Each arm of a drone ends in a lamp, so that the pilot can see the machine in poor light. The lens closes the end of the arm and holds the lamp's board.

Measured outward from the housing's end face, on the arm's axis:
- housing: 35.2 mm bore, 42 mm outside; its clamping slit, 2 mm wide, runs along the underside and out through the end face
- the arm's tube ends 6 mm inside the face
- lamp board: 30 mm in diameter, 1.6 mm thick, its front 1.4 mm inside the face, lighting outward; its leads leave behind
- visible from the end and from the sides
- hosing, pesticide mist and knocks during loading
- 1,800 a year

Knocks rule out brittle clear plastics, so the lens is polycarbonate, and 1,800 a year justifies a mould. Its weak spot is the mist, as solvents in some pesticides craze polycarbonate. Before the series, lenses fitted in a housing must be wetted repeatedly with the sprays in use; if they craze, a tough transparent polyamide takes its place.

A 6 mm spigot fills the bore as far as the tube's end. It tapers slightly, up to 35.1 mm, so it starts easily and sits snugly at the face. A 42 mm flange, 3 mm thick, covers the housing's rim and gives a sealant a flat face. That face alone doesn't keep water out, because the housing's slit leads past it to the joint between spigot and tube. So the spigot must be set in sealant too, and the slit filled with it for 12 mm from the end face. The mould parts at this flange, and the shape tapers away from it on both sides.

Inside the spigot the bore is about 30 mm. It steps in just ahead of the board, which stops against the step and so sits at the right depth. Beyond it a clear cup stands out 15 mm, so the light also shows from the side. The cup's end is 2.5 mm thick with a rounded outer edge.

A hollow tab, 16 mm wide and 10 mm deep, hangs below the cup to 32 mm under the axis.

The model, in CadQuery:

```python
"""Lamp lens. x runs outward along the arm's axis, with the housing's end face at x = 42; z points up."""

import cadquery as cq

TUBE_D = 35
CASE_X = (-69, 42)
CLAMP_D = 42
LENS = dict(spigot=6, flange=3, cup=36, tip=34, length=15, bore=30, room=28, wall=2.5, tab_w=16, tab_z=-32, tab_l=10)
LAMP_T = 1.6
LAMP_X = 39


def lens_form():
    l, face = LENS, CASE_X[1]
    body = (
        cq.Workplane("XY")
        .polyline([
            (face - l["spigot"], 0),
            (face - l["spigot"], TUBE_D / 2 - 0.4),
            (face - l["spigot"] + 0.6, TUBE_D / 2 - 0.03),
            (face, TUBE_D / 2 + 0.05),
            (face, CLAMP_D / 2),
            (face + l["flange"], CLAMP_D / 2 - 0.05),
            (face + l["flange"], l["cup"] / 2),
            (face + l["length"], l["tip"] / 2),
            (face + l["length"], 0),
        ])
        .close()
        .revolve(360, (0, 0, 0), (1, 0, 0))
        .faces(">X")
        .edges()
        .fillet(3)
    )
    tab = (
        cq.Workplane("YZ", origin=(face, 0, (l["tab_z"] - 8) / 2))
        .placeSketch(cq.Sketch().rect(l["tab_w"], -l["tab_z"] - 8).vertices().fillet(3))
        .extrude(l["tab_l"], taper=2)
    )
    return body.union(tab)


def lens_hollows():
    l, face = LENS, CASE_X[1]
    room = (
        cq.Workplane("XY")
        .polyline([
            (face - l["spigot"], 0),
            (face - l["spigot"], l["bore"] / 2 + 0.15),
            (LAMP_X + LAMP_T, l["bore"] / 2 + 0.05),
            (LAMP_X + LAMP_T, l["room"] / 2 + 0.3),
            (face + l["length"] - l["wall"] - 1, l["room"] / 2),
            (face + l["length"] - l["wall"], l["room"] / 2 - 1),
            (face + l["length"] - l["wall"], 0),
        ])
        .close()
        .revolve(360, (0, 0, 0), (1, 0, 0))
    )
    pocket = (
        cq.Workplane("YZ", origin=(face, 0, (l["tab_z"] + l["wall"] - 19) / 2))
        .placeSketch(
            cq.Sketch()
            .rect(l["tab_w"] - 2 * l["wall"], -l["tab_z"] - l["wall"] - 19)
            .vertices()
            .fillet(1.2)
        )
        .extrude(l["tab_l"] - l["wall"], taper=2)
    )
    return room.union(pocket)


result = lens_form().cut(lens_hollows())
```
